- Joins a pool pump's inlet to the suction pipe, so that the pump can be taken off by hand.
- Datum: the joint face at the pump, z = 0, with z rising toward the pipe; mm.
- Pump port: flat ring face from radius 33 to about 42. A 71 × 3.5 O-ring seals between the faces.
- Loose nut: pulls toward the pump with a flat shoulder at z = 10, whose bore is 78.6. Below the shoulder its bore is 84.4. It is put on from the pipe end and must run back 14 or more.
- Pipe: a PVC cement socket, 75.2 bore, with its mouth at z = 58 and its stop at z = 102.
- 75 m³/h of chlorinated water, 30 °C, under slight suction.
- 2,000 needed a year.

The PVC socket settles the material: PVC, for a true solvent joint. At this number the sleeve is injection moulded.

The pipe end is 75 across and parallel from z = 56 to 102, to fill the 44 deep socket evenly. Two slides form that face, so it needs no draft. The bore opens from 66 to 68 toward the pipe, which lets the core out. At 66 the water runs at 6.1 m/s.

At the pump end a collar of 83.8 fits inside the nut with 0.3 to spare, and its back at z = 10 takes the nut's shoulder. A groove 2.7 deep in the face squeezes the 3.5 O-ring by 23 %. Behind the collar an annular slot, 4.5 deep, thins what would be a lump of plastic.

Between collar and socket 48 mm of tube stays free, no more than 76 across. The nut slides over it and runs back well past the 14 it needs.

The model, in CadQuery:

```python
"""Inlet sleeve."""

import cadquery as cq

PIPE_D = 75
UNION_CORE = 84.9
COLLAR = 10
SLEEVE_BORE = 66
SLEEVE_LENGTH = 102
ELBOW_SEAT = 5.5
SOCKET_DEPTH = 44


def turned(*corners):
    """A solid about Z from the corners (r, z) of its section."""
    return cq.Workplane("XZ").polyline(corners).close().revolve(360, (0, 0), (0, 1))


def union_collar(inside):
    """The flange that a union nut draws onto a port, with its O-ring's groove, and the rim on which the nut bears."""
    r = UNION_CORE / 2 - 0.55
    return [(SLEEVE_BORE / 2, 0), (35, 0), (35, 2.7), (39.6, 2.7), (39.6, 0), (r, 0), (r - 0.1, COLLAR), (inside + 0.05, COLLAR), (inside, ELBOW_SEAT)]


r = PIPE_D / 2
sleeve = turned(
    *union_collar(r + 2),
    (r + 0.5, ELBOW_SEAT),
    (r, SLEEVE_LENGTH - SOCKET_DEPTH - 2),
    (r, SLEEVE_LENGTH),
    (SLEEVE_BORE / 2 + 1, SLEEVE_LENGTH),
)

result = sleeve
```
